The right fin stands on the tip of the rear wing of a wind tunnel model. Make one, removable, with nothing proud of the skin.

Datum: y aft, z up from the balance axis. The wing ends in a flat face at 802 mm from the centreline; its section there is 18.6 mm high. From it a tongue sticks out 6 mm: 56 mm long and 8 mm high, centred at y 1,396, z 143, with 3.5 mm fillets at the ends of its root. It has two M4 threads, 32 mm apart along y, pointing outward.

The aircraft's side view is fixed. Leading edge and chord: 1,376 and 120 at z 91; 1,343 and 150 at z 145; 1,455 and 76 at z 394. Thickness may not exceed 13 mm.

In 40 m/s expect 35 N sideways, centred 85 mm above the tongue.

The joint decides this piece. The fin tips about the lower edge of the wing's end face, only some 7 mm from the screws, so the side load gives 35 N × (85 + 7) mm = 3.2 N m. The screws share about 460 N, which two M4 take easily.

I make the inboard face flat, so that it beds fully on the wing tip, and put all the camber outboard. Thickness runs from 9 mm at the foot through 11 mm at the wing to 8 mm at the top, with straight lines between. It is milled from 7075-T6, which suits thin edges and a single piece.

A pocket of 70 × 8.1 mm takes the tongue and sets the fin's angle. It is 7 mm longer at each end, to clear the fillets, and 6.3 mm deep, so the fin seats on its face and not on the tongue's end. About 4 mm of skin remains at the screws, enough for countersunk heads.

The part in FreeCAD (millimetres):

```python
"""Right fin."""

import math

import FreeCAD as App
import Part
from FreeCAD import Vector

CLEARANCE = {3: 3.4, 4: 4.5, 5: 5.5, 6: 6.6, 8: 9, 10: 11, 16: 17.5}  # ISO 273, medium
COUNTERSINK = {3: 8, 4: 10, 5: 12, 6: 16}
FLAT_HEAD = 2.24  # ISO 10642: head diameter over thread size
LEADING_EDGE = 145
TRAILING_EDGE = 1.2
REAR_TIP_X = 802
FIN_ROWS = [(91, 1376, 120, 9), (LEADING_EDGE, 1343, 150, 11), (394, 1455, 76, 8)]  # z, leading edge, chord, thickness
TONGUE_Y, TONGUE_Z, TONGUE = 1396, 143, (6, 56, 8)
TONGUE_SCREW_PITCH, FIN_SCREW_HEAD, FIN_SLOT = 32, 9.5, 6.3  # the slot is deeper than the tongue is long


def outward(side):
    return App.Rotation(Vector(0, 1, 0), 90 * side)


def countersink(places, size, through, above):
    """For flush screws whose heads end at these places."""
    mouth, radius = COUNTERSINK[size] / 2, CLEARANCE[size] / 2
    rise = mouth - FLAT_HEAD * size / 2
    outline = [(0, -through), (radius, -through), (radius, rise - mouth + radius), (mouth, rise), (mouth, rise + above), (0, rise + above), (0, -through)]
    profile = Part.Face(Part.makePolygon([Vector(x, 0, z) for x, z in outline]))
    tool = profile.revolve(Vector(0, 0, 0), Vector(0, 0, 1), 360)
    return [tool.transformed(place.toMatrix()) for place in places]


def half_thickness(s):
    """NACA four-digit thickness at s of the chord, for a section of thickness 1."""
    return 5 * (0.2969 * math.sqrt(s) - 0.126 * s - 0.3516 * s**2 + 0.2843 * s**3 - 0.1036 * s**4)


def along_chord(turn):
    """Points crowd at the nose, where the section curves most."""
    return (1 - math.cos(turn * 0.85 * math.pi)) / (1 - math.cos(0.85 * math.pi))


def fin_screws(side):
    return [App.Placement(Vector(side * (REAR_TIP_X + FIN_SCREW_HEAD), TONGUE_Y + way * TONGUE_SCREW_PITCH / 2, TONGUE_Z), outward(side)) for way in (-1, 1)]


def spline(points, start, end):
    """Cubic through the points at parameters 0, 1, 2..., with these derivatives at its ends."""
    last = len(points) - 1
    slopes, weights = [start], [0]
    for i in range(1, last):
        weight = 1 / (4 - weights[-1])
        slopes.append(((points[i + 1] - points[i - 1]) * 3 - slopes[-1]) * weight)
        weights.append(weight)
    slopes.append(end)
    for i in range(last - 1, 0, -1):
        slopes[i] = slopes[i] - slopes[i + 1] * weights[i]

    poles = [points[0], points[0] + start * (1 / 3)]
    for i in range(1, last):
        after = points[i] + slopes[i] * (1 / 3)
        before_next = points[i + 1] - slopes[i + 1] * (1 / 3)
        poles.append(after * 2 - before_next)
    poles += [points[-1] - end * (1 / 3), points[-1]]

    curve = Part.BSplineCurve()
    curve.buildFromPolesMultsKnots(poles, [4] + [1] * (last - 1) + [4], [float(i) for i in range(last + 1)], False, 3)
    return curve.toShape()


def fin_section(z, front, chord, thickness):
    """Flat on the inboard face, where the wing's tip seats, and cambered outboard."""
    x, nose = REAR_TIP_X, 2
    points = [Vector(x + nose + (thickness - nose) * 2 * half_thickness(s) - (nose - TRAILING_EDGE) * s, front + s * chord, z) for s in (along_chord(k / 12) for k in range(13))]
    camber = spline(points, Vector(points[1].x - points[0].x, 0, 0), points[-1] - points[-2])
    middle = nose * (1 - math.sqrt(0.5))
    seat_front, seat_back = Vector(x, front + nose, z), Vector(x, front + chord, z)
    corner = Part.Arc(points[0], Vector(x + middle, front + middle, z), seat_front).toShape()
    return Part.Wire([camber, corner, Part.LineSegment(seat_front, seat_back).toShape(), Part.LineSegment(seat_back, points[-1]).toShape()])


def make_left_fin():
    fin = Part.makeLoft([fin_section(*row) for row in FIN_ROWS], True, True).removeSplitter()
    width, height = TONGUE[1] + 14, TONGUE[2] + 0.1
    slot = Part.makeBox(FIN_SLOT, width, height, Vector(REAR_TIP_X, TONGUE_Y - width / 2, TONGUE_Z - height / 2))
    slot = slot.makeFillet(3, [e for e in slot.Edges if e.BoundBox.YLength < 0.01 and e.BoundBox.ZLength < 0.01])
    fin = fin.cut(slot)
    for tool in countersink(fin_screws(1), 4, 6, 3):
        fin = fin.cut(tool)
    return fin.removeSplitter()


result = make_left_fin().mirror(Vector(0, 0, 0), Vector(1, 0, 0))
Part.show(result)
```
